Two 30203 taper roller bearings carry a short gear shaft in a robot's wrist, and the distance between their inner rings sets the preload. The rings' outer ends are 29 mm apart, each ring is 12 mm wide, and the shaft between them is Ø17. The facing ends of the rings are about Ø23 across; the roller cages begin at about Ø27 and turn at another speed. An M6 screw at the shaft's end clamps the stack with about 14 kN. Bearings vary, so the distance must be set for each wrist. It runs in oil, and 300 are built a year.

Set by length, not by feel: a solid sleeve between the inner rings lets the M6 be tightened fully, and the preload stays where it was set. The nominal length is 29 − 2×12 = 5 mm. Each one is ground to suit its bearings; a shorter sleeve gives more preload. Turned to 5 mm, it would leave nothing to grind: each bearing may be up to 0.2 mm wider overall and its inner ring up to 0.12 mm narrower, so a wrist can need 5 + 2×0.2 + 2×0.12 = 5.64 mm. The sleeve is therefore turned 6 mm long, and ground down from there. The program shows it as ground for bearings of nominal size, 5 mm long.

The outside is Ø23, as wide as the rings' faces and 2 mm clear of the cages on each side. The bore is 17.2, so it slides over the shaft without steering the rings. The section is then 183 mm², and 14 kN press it with 76 MPa. C45 takes that with hardly any shortening.

It is turned from bar with 0.3 mm chamfers, so no burr gets between the faces. Grinding eats into them, so they are renewed before the sleeve goes in. Oil protects it, so it stays bare.

The part in CadQuery (millimetres):

```python
"""Cross spacer."""

import cadquery as cq

TAPER_BORE = 17  # bore
TAPER_B = 12  # width of the inner ring
CROSS_BEARINGS_AT = (-52, -81)

# As ground for bearings of nominal size; it is turned 6 long, and ground down from there to set the preload
spacer = (
    cq.Workplane("XY")
    .circle(23 / 2)
    .circle((TAPER_BORE + 0.2) / 2)
    .extrude(CROSS_BEARINGS_AT[0] - CROSS_BEARINGS_AT[1] - 2 * TAPER_B)
    .edges("%CIRCLE")
    .chamfer(0.3)
)

result = spacer
```
